A compression spring, 16.5 mm outside, drives a piston inside a clamp body, and this part closes the cylinder, carries the spring's fixed end and stops the piston on its return. Measured from the body's end face, the body offers a smooth seat 20.2 mm across and 1.7 deep, with a lead-in that opens its mouth to 20.8, for an 18.5 × 1 O-ring, then an M20x0.75 thread to 5.6 deep, bored 19.4; the 18.9 mm piston must stop 5.5 mm inside the face, and the spring's fixed end sits 19.8 mm outside it. The spring pushes with up to 133 N, air at 6 bar may fill the room, coolant mist surrounds it, nothing may reach more than 11 mm from the axis or 31 mm out from the face, and 4,000 are needed a year.

Everything here is round and on one axis, so the part is turned from bar. Type 303 stainless cuts freely and needs no plating in coolant mist.

A 17 mm bore guides the 16.5 mm spring and leaves a 1.5 mm wall in a 20 mm outside. The floor is 1.2 mm thick, which makes the cap 21 mm long outside the body. A 21.4 mm collar seats on the body's face and fixes the depth, so the rim lands at 5.5 mm and stops the piston there.

The O-ring groove lies directly behind the thread and doubles as its run-out. Its 18.6 mm root leaves 0.8 mm for the 1 mm cord, a 20% squeeze.

The cap must be started against the spring, so a 19.1 mm pilot enters the thread's bore first and centres it. The outside is plain, without flats, so a fixture has to grip it.

The part in build123d (millimetres):

```python
"""Spring cap. Its collar seats on the body at z = 0; its rim stops the piston."""

from build123d import *

SINK = 0.2
GLAND = 0.8
GLAND_W = 1.3
SEAT_PLAY = 0.2  # a seal seat is this much wider than the thread behind it, clear of the tap's crests
CAP_THREAD = 20
CAP_SEAT = 1.7
CAP_D, CAP_L, CAP_EDGE = 20, 21, 0.5
COLLAR_D, COLLAR_L = 21.4, 1
CAP_SPIGOT, CAP_BORE, CAP_FLOOR = 5.5, 17, 1.2
PILOT_D, PILOT_L = 19.1, 0.6  # centres the cap against the spring before its thread starts
SPRING_X = CAP_FLOOR - CAP_L
UP = (Align.CENTER, Align.CENTER, Align.MIN)

r, collar, major, root = CAP_D / 2, COLLAR_D / 2, CAP_THREAD / 2, (CAP_THREAD + SEAT_PLAY) / 2 - GLAND
groove, pilot, step = CAP_SEAT - GLAND_W, PILOT_D / 2, CAP_SPIGOT - PILOT_L
with BuildPart() as cap:
    with BuildSketch(Plane.XZ):
        Polygon((0, -CAP_L), (r - CAP_EDGE, -CAP_L), (r, CAP_EDGE - CAP_L), (r, -COLLAR_L), (collar - SINK, -COLLAR_L),
                (collar, SINK - COLLAR_L), (collar, 0), (major, 0), (major, groove), (root, groove), (root, CAP_SEAT),
                (major, CAP_SEAT), (major, step - major + pilot), (pilot, step), (pilot, CAP_SPIGOT), (0, CAP_SPIGOT), align=None)
    revolve(axis=Axis.Z)
    with Locations((0, 0, SPRING_X)):  # spring room
        Cylinder(CAP_BORE / 2, CAP_SPIGOT - SPRING_X, align=UP, mode=Mode.SUBTRACT)

result = cap.part
```
